A bought stator, 119.96 mm across and 62 mm long, needs a shell that holds it against 18 Nm and joins the motor's two end shields. Both shields have a spigot 119.9 mm across: the front one enters 4 mm and touches the stator, the rear one enters 3.5 mm. Four long screws pass through the stator and pull the shields together, so the shell takes their clamping force. Allow for 100 W of winding heat, which has to leave through the front shield. The motor's flange is 130 mm square and nothing should stand outside it. The motor works under a closed cover. We build 750 motors a year.

Heat decides the material. A wall of 4 mm has a section of about 1,560 mm², and the heat travels some 35 mm on average to the front. With 100 W that costs about 13 K in aluminium and 50 K in steel. So it is 6061, turned as a plain ring and anodised black.

The outside is 128 mm, just within the 130 mm flange. The bore is 120 mm over its whole length, which leaves 0.02 mm all round the stator for a bond along all 62 mm: it carries the torque and passes the heat. The ring is 70 mm long, 4 mm more than the stator at each end, and those ends centre the shields. Chamfers of 0.5 mm lead stator and spigots in. With no screws or feet of its own, the part needs only a lathe.

The model, in CadQuery:

```python
"""Motor housing. z runs along the motor's axis from the mounting face of its flange, so the ring stands from 33 (front) to 103 (rear)."""

import cadquery as cq

LEAD_IN = 0.5
MOTOR_D = 128
STATOR_D = 120
STATOR_Z = (37, 99)
REGISTER = 4
HOUSING_Z = (STATOR_Z[0] - REGISTER, STATOR_Z[1] + REGISTER)  # it takes the stator's heat to the front shield

result = (
    cq.Workplane("XY")
    .workplane(offset=HOUSING_Z[0])
    .circle(MOTOR_D / 2)
    .circle(STATOR_D / 2)
    .extrude(HOUSING_Z[1] - HOUSING_Z[0])
    .edges("%CIRCLE")
    .edges(cq.selectors.RadiusNthSelector(0))
    .chamfer(LEAD_IN)
    .edges("%CIRCLE")
    .edges(cq.selectors.RadiusNthSelector(-1))
    .chamfer(0.3)
)
```
